Two stainless tubes of a hand-held telescopic pole slide in each other, the inner 14.29 mm outside, the outer 15.28 mm inside, and the gap strays by up to 0.1 mm. Design the piece that sits between them at the inner tube's tail; two face each other in every pole, so 200,000 a year. The pair must hold 7 N along an upright pole yet let go by hand at 15 to 20 N, and a level pole puts about 160 N across the joint. Measured from the tail, the inner tube has holes from 1.05 to 3.15 mm, 23° to 36° either side of each piece's middle. A bush inside the tube has slots 0.95 mm deep behind them and needs pinning there. At full stroke the piece must catch on the outer tube's mouth, which is rolled in by 0.4 mm.

The gap is 0.49 mm a side and strays by 0.1 mm, so a solid sleeve would either jam or rattle. I use a sprung half shell of 0.38 mm phosphor bronze, blanked and formed on a multi-slide. Its crown slides in the outer tube. Between the tubes its wings reach 61° to each side and stand on the inner tube, spread by 0.2 to 0.3 mm, so the stray changes the brake force but never loses it. The 15 to 20 N a pair is still to be tested.

The program draws the clip in its free shape. Formed to the shape in which it stands between the tubes, it would only touch the inner tube and brake nothing. So crown and wings are bent 8% further: to 66° a side instead of 61°, on an outer radius of 6.43 mm instead of 6.93 mm. The tabs lean in with the crown by 1.8°, and stand upright once the clip is spread. Free, a clip stands 0.6 mm too high on the inner tube, so a jig holds the pair flat while the outer tube goes over them. The tool must bend the strip further still, since spring-hard bronze opens by more than those 8% when the tool lets go; trial clips set by how much.

Under a load across the pole the wings give until the inner tube rests on the rolled mouth, 0.09 mm away. At the tail the strip is solid after about 0.11 mm. The 24 mm length sets the overlap at full stroke, and so the lever between the two.

Two tabs, 2 mm wide, turn in through the holes and reach 0.6 mm into the bore at their outer corners and 0.82 mm at their inner ones, 0.13 mm short of the slots' floor. They hold the clip along the tube and pin the bush. The wings start 4 mm from the tail, clear of the tabs, so they can flex. The crown's front end catches on the rolled mouth.

CAD program (FreeCAD, mm):

```python
"""Second tube clip in its free shape, its crown toward +z. y runs toward the mouth; y = 0 is the clip's end, 0.1 mm up from the inner tube's tail."""

import FreeCAD as App
import Part
from FreeCAD import Vector
from math import cos, radians, sin, sqrt

TUBE_D = [25.4 * n / 16 for n in (10, 9, 8, 7, 6)]
TUBE_WALL = 0.3
CLIP_T = [0.38, 0.38, 0.35, 0.3]
CLIP_L = 24
CLIP_CROWN = 22
CLIP_ARC = 61
CLIP_WING_SET = 4
CLIP_FREE = 0.08  # the share by which crown and wings are bent further than they stand between the tubes
CLIP_TAB_W, CLIP_TAB_SET, CLIP_TAB_IN, CLIP_LAND = 2, 1, [0.6, 0.6, 0.6, 0.35], 0.4  # a tab's outer corner reaches so far into the bush; a flat land follows each arc


def polar(r, angle):
    return r * cos(radians(angle)), r * sin(radians(angle))


def slab(middle, turn, u0, u1, v0, v1, y0, y1):
    """A block between limits, turned about the y axis through middle (x, z)."""
    def point(u, v):
        (ux, uz), (vx, vz) = polar(u, -turn), polar(v, 90 - turn)
        return Vector(middle[0] + ux + vx, y0, middle[1] + uz + vz)

    wire = Part.makePolygon([point(u0, v0), point(u1, v0), point(u1, v1), point(u0, v1), point(u0, v0)])
    return Part.Face(wire).extrude(Vector(0, y1 - y0, 0))


def sector(middle, r0, r1, start, end, y0, y1):
    """A piece of a tube round middle (x, z); its angles run from +x toward +z."""
    def point(r, angle):
        x, z = polar(r, angle)
        return Vector(middle[0] + x, y0, middle[1] + z)

    half = (start + end) / 2
    wire = Part.Wire([
        Part.Arc(point(r0, start), point(r0, half), point(r0, end)).toShape(),
        Part.LineSegment(point(r0, end), point(r1, end)).toShape(),
        Part.Arc(point(r1, end), point(r1, half), point(r1, start)).toShape(),
        Part.LineSegment(point(r1, start), point(r0, start)).toShape(),
    ])
    return Part.Face(wire).extrude(Vector(0, y1 - y0, 0))


def clip_top(n):
    """The clip on tube n slides with its crown in the bore of the tube round it."""
    return TUBE_D[n - 1] / 2 - TUBE_WALL


def clip_radius(n):
    """Outer radius of crown and wings at which the wings' edges stand on tube n."""
    lands, wall = Vector(*polar(CLIP_LAND, -CLIP_CROWN)) + Vector(*polar(CLIP_LAND, -CLIP_ARC)), Vector(*polar(1, 90 - CLIP_ARC))
    edge, growth = Vector(0, clip_top(n), 0) + lands - wall * CLIP_T[n - 1], wall - Vector(0, 1, 0)
    along = edge.dot(growth)
    return (sqrt(along**2 - growth.Length**2 * (edge.Length**2 - TUBE_D[n] ** 2 / 4)) - along) / growth.Length**2


def clip_tab_radius(n):
    return 2 * CLIP_T[n - 1]


def clip_arcs(n, free=0):
    """Outer radius and half angles of crown and wings, between the tubes or bent further by the share free; the strip's middle keeps its length."""
    middle = clip_radius(n) - CLIP_T[n - 1] / 2
    return middle / (1 + free) + CLIP_T[n - 1] / 2, CLIP_CROWN * (1 + free), CLIP_ARC * (1 + free)


def clip_wing(n, free=0):
    """(x, z) of the middle of a wing's arc, which a flat land parts from the crown's."""
    r, crown, _ = clip_arcs(n, free)
    x, z = polar(CLIP_LAND, -crown)
    return x, z + clip_top(n) - r


def clip_knee(n, free=0):
    """(x, z) of the middle of the tab's bend."""
    r, crown, _ = clip_arcs(n, free)
    (x, z), (dx, dz) = clip_wing(n, free), polar(r - CLIP_T[n - 1] - clip_tab_radius(n), 90 - crown)
    return x + dx, z + dz


def clip_tab_length(n):
    x, z = clip_knee(n)
    return z - sqrt((TUBE_D[n] / 2 - TUBE_WALL - CLIP_TAB_IN[n - 1]) ** 2 - (x + clip_tab_radius(n) + CLIP_T[n - 1]) ** 2)


n = 1

t, bend, (r, crown, arc) = CLIP_T[n - 1], clip_tab_radius(n), clip_arcs(n, CLIP_FREE)
knee, wing = clip_knee(n, CLIP_FREE), clip_wing(n, CLIP_FREE)
lean = crown - CLIP_CROWN  # the tabs lean in with the crown, and stand upright once the clip is spread
tab_end = CLIP_TAB_SET + CLIP_TAB_W

side = [
    slab(knee, crown, -CLIP_LAND, 0, bend, bend + t, 0, CLIP_L),
    sector(knee, bend, bend + t, -lean, 90 - crown, CLIP_TAB_SET, tab_end),
    slab(knee, lean, bend, bend + t, -clip_tab_length(n), 0, CLIP_TAB_SET, tab_end),
    sector(wing, r - t, r, 90 - arc, 90 - crown, CLIP_WING_SET, CLIP_L),
    slab(wing, arc, 0, CLIP_LAND, r - t, r, CLIP_WING_SET, CLIP_L),
]
other_side = [s.mirror(Vector(0, 0, 0), Vector(1, 0, 0)) for s in side]
top = sector((0, clip_top(n) - r), r - t, r, 90 - crown, 90 + crown, 0, CLIP_L)

result = top.multiFuse(side + other_side).removeSplitter()
Part.show(result)
```
